The left tail boom of a twin-boom aircraft plugs into this part under the wing. Datum: the boom's front end on its axis, x forward, z up.

- Boom: 30 mm carbon tube, removable, held by an M4 cross bolt at x -95. The tail loads it with 100 N up or down at x -1252.
- Wing underside: 18.5 mm above the axis at x 107, 26 mm at x -78.
- Above the skin two ribs leave a 20 mm gap, centred 8 mm outboard. A 30 mm tube crosses that gap at x 110, with its underside at z 31.
- An electrical jack, 26 mm across and 14 mm long with a 4 x 1.5 mm rib, must meet the boom's plug. Its lead comes down from the wing at x 30.
- A nose fairing 40 mm wide, reaching 21 mm below the axis, butts on at x 123.
- Light and smooth in the airstream. 100 a year.

Bores, a fairing and hollow lugs in one piece can't be cut from sheet or bar, so I print it in PA12.

The boom slides 205 mm into a 30.3 mm bore. That length keeps the push at the mouth near 100 x 1.25 / 0.205 = 610 N.

Two box-shaped lugs, with 2.5 mm walls, pass up through the skin and are bonded between the ribs. Their middles lie 185 mm apart, so the rear one carries about 740 N, or 0.6 MPa on its glued sides. The front lug is lower, since it must end just under the crossing tube. It carries 740 - 100 = 640 N on two sides of only 28 x 10.5 mm, so its glue is the harder worked, at 1.1 MPa.

The jack's seat, with a slot for its rib, follows the bore. Ahead of it the body is hollow, with 2.5 mm walls and a 28 x 19 mm opening for the lead. The cross bolt's head and nut sit in 13 mm recesses, 3 mm deep. The head sinks in fully, but a 5 mm lock nut stands 2 mm out of the fairing and the bolt's end 3 mm, so that side isn't smooth as the brief asks. The recess can't go deeper, with under 2 mm of wall left over the bore, so the fairing must swell by 3.5 mm round it on the nut's side, and taper off fore and aft. The top follows the wing's underside.

The part in CadQuery (millimetres):

```python
"""Boom socket left.

x runs forward from the wing's leading edge, y outboard from the boom's axis, z up from the ground: the brief's datum is at x -235, z 463.
"""

import math
import cadquery as cq

GLUE = 0.12
BEDDING = 0.6  # room over the outside of a skin, which is bent over a form and not moulded
CENTRE_LENGTH = 496
# the outer panel
ROOT, TIP = 394, 273  # chords
SWEEP = 72  # of the leading edge
LENGTH = 1028
THICK, CAMBER = 0.13, 0.04  # shares of the chord
EDGE = 1.06  # half the trailing edge's thickness, at the root
WING_Z, DIHEDRAL, JOINT_GAP = 492, 1, 0.8
ROOT_BAY = (6, 26)
BOOM_Y = 505
BOOM_Z = 463
BOOM_D = 30
BOOM_FRONT = -235
BOOM_BOLT_X = -330
JACK_D = 26
JACK_L = 14
KEY_W = 4
JACK_KEY_H = 1.5
SOCKET = [(-440, 16.8, 479.8, 446.2, 2), (-417, 18, 485, 444, 2.1), (-394, 19, 491, 442.5, 2.4), (-360, 19.8, 496, 441.5, 2.8), (-310, 20, 498, 441, 3),
          (-245, 20, 498, 441, 3), (-180, 20, 498, 441, 3), (-112, 20, 498, 442, 3)]
SOCKET_WALL = 2.5
SOCKET_LUGS = [(-335, -290, 11), (-142, -114, 1)]
SOCKET_SEAT = 17  # of the cross bolt's head and nut

ABOVE = (0, 0, 1)
BEHIND = (-1, 0, 0)
OUTER_AT = cq.Location((0, CENTRE_LENGTH + JOINT_GAP - BOOM_Y, WING_Z), (1, 0, 0), DIHEDRAL)


def solve(function, low, high):
    """Where a function passes zero between two values."""
    for _ in range(40):
        middle = (low + high) / 2
        low, high = (middle, high) if (function(middle) > 0) == (function(low) > 0) else (low, middle)
    return low


def spline(points, closed=False):
    return cq.Edge.makeSpline(points, periodic=closed, parameters=list(range(len(points) + closed)))


def squarish(turn, fullness):
    c, s = math.cos(turn), math.sin(turn)
    r = (abs(c) ** fullness + abs(s) ** fullness) ** (-1 / fullness)
    return r * c, r * s


def fairing_section(x, half, top, bottom, fullness, inset=0.0):
    ring = [squarish((k / 40 - 0.25) * math.tau, fullness) for k in range(40)]
    return spline([cq.Vector(x, (half - inset) * u, (top + bottom) / 2 + ((top - bottom) / 2 - inset) * v) for u, v in ring], True)


def faired(rows, inset=0.0):
    """A smooth body through rows of x, half width, top, bottom and fullness."""
    return cq.Solid.makeLoft([cq.Wire.assembleEdges([fairing_section(*row, inset)]) for row in rows])


def rod(start, end, diameter):
    """Along the boom's axis, between two values of x."""
    return cq.Workplane("YZ", origin=(start, 0, BOOM_Z)).circle(diameter / 2).extrude(end - start)


def mouth(x, bore, edge=0.8):
    """What a lead-in chamfer takes from a bore."""
    return cq.Solid.makeCone(bore / 2 + edge + 0.2, bore / 2 - 0.2, edge + 0.4, cq.Vector(x - 0.2, 0, BOOM_Z), cq.Vector(1, 0, 0))


def rounded(long, wide, radius, height, at):
    """An upright block with round corners, its foot centred on a point."""
    return cq.Workplane("XY", origin=at).rect(long, wide).extrude(height).edges("|Z").fillet(radius)


def chord(y):
    return ROOT + (TIP - ROOT) * y / LENGTH


def foil_point(y, s, outset=0.0):
    """On the outer panel's underside."""
    def on_skin(u):
        t = u * u
        half = 5 * THICK * (0.2969 * u - 0.126 * t - 0.3516 * t ** 2 + 0.2843 * t ** 3 - 0.1036 * t ** 4)  # NACA four-digit section
        mean = CAMBER * (1 - ((t - 0.4) / (0.4 if t < 0.4 else 0.6)) ** 2)
        return cq.Vector(-SWEEP * y / LENGTH - t * chord(y), y, (mean - half - t * EDGE / ROOT) * chord(y))

    root = math.sqrt(s)
    run = (on_skin(root + 1e-5) - on_skin(root - 1e-5)).normalized()
    return on_skin(root) + cq.Vector(-run.z, 0, run.x) * outset


def foil_z(x, y, outset=0.0):
    return foil_point(y, solve(lambda s: foil_point(y, s, outset).x - x, 0, 1.05), outset).z


def foil_points(y, outset=0.0, end=1.0):
    """From the leading edge to a square cut at the end."""
    x = foil_point(y, end).x
    return [*(foil_point(y, end * (k / 24) ** 2, outset) for k in range(24)), cq.Vector(x, y, foil_z(x, y, outset))]


def jack_seat():
    """With the slot for the jack's rib."""
    key = JACK_D / 2 + JACK_KEY_H + 0.2
    return (
        cq.Workplane(cq.Plane((BOOM_FRONT, 0, BOOM_Z), ABOVE, BEHIND))
        .workplane(offset=1)
        .circle(JACK_D / 2 + 0.1)
        .extrude(-JACK_L - 1)
        .moveTo(key / 2, 0)
        .rect(key, KEY_W + 0.2)
        .extrude(-JACK_L - 1)
    )


def above_lower_skin():
    """All that lies over the outer panel's underside at its root."""
    wires = []
    for y in (-30, 50):
        points = foil_points(y, BEDDING, 1.002)
        rise = cq.Vector(0, 0, 60)
        corners = [points[-1], points[-1] + rise, points[0] + rise, points[0]]
        wires.append(cq.Wire.assembleEdges([spline(points), *(cq.Edge.makeLine(a, b) for a, b in zip(corners, corners[1:]))]))
    return cq.Solid.makeLoft(wires, True).moved(OUTER_AT)


def socket_lug(back, front, top):
    foot = min(foil_z(x, ROOT_BAY[0]) for x in (back, front)) - BEDDING - 1
    long, wide, wall = front - back, ROOT_BAY[1] - ROOT_BAY[0] - 2 * GLUE, 2.5
    at = ((back + front) / 2, sum(ROOT_BAY) / 2, foot)
    lug = (
        rounded(long, wide, 3, top - foot, at)
        .faces(">Z")
        .edges()
        .chamfer(0.8)
        .cut(rounded(long - 2 * wall, wide - 2 * wall, 1, top - foot, at))
    )
    return cq.Workplane(obj=lug.val().moved(OUTER_AT))


def make_boom_socket():
    skin = above_lower_skin()
    rows = [(x, *row[1:]) for x, row in ((BOOM_FRONT + JACK_L + 2, SOCKET[-2]), (SOCKET[-1][0] + 1, SOCKET[-1]))]
    room = cq.Workplane(obj=faired(rows, SOCKET_WALL)).cut(skin.translate(cq.Vector(0, 0, -SOCKET_WALL)))
    socket = (
        cq.Workplane(obj=faired(SOCKET))
        .cut(skin)
        .cut(rod(SOCKET[0][0] - 1, BOOM_FRONT, BOOM_D + 0.3))
        .cut(cq.Workplane(obj=mouth(SOCKET[0][0], BOOM_D + 0.3)))
        .cut(jack_seat())
        .cut(rod(BOOM_FRONT, BOOM_FRONT + JACK_L + 3, JACK_D - 4))
        .cut(room)
        .cut(rounded(28, 19, 6, 50, (BOOM_FRONT + 33, 5, BOOM_Z + 6)))  # takes the lead from the wing
    )
    for lug in SOCKET_LUGS:
        socket = socket.union(socket_lug(*lug))

    across = cq.Workplane("XZ", origin=(BOOM_BOLT_X, 0, BOOM_Z))
    socket = socket.cut(across.circle(4.3 / 2).extrude(30, both=True))
    for j in (1, -1):
        socket = socket.cut(across.workplane(offset=j * SOCKET_SEAT).circle(13 / 2).extrude(j * (30 - SOCKET_SEAT)))
    return socket


result = make_boom_socket()
```
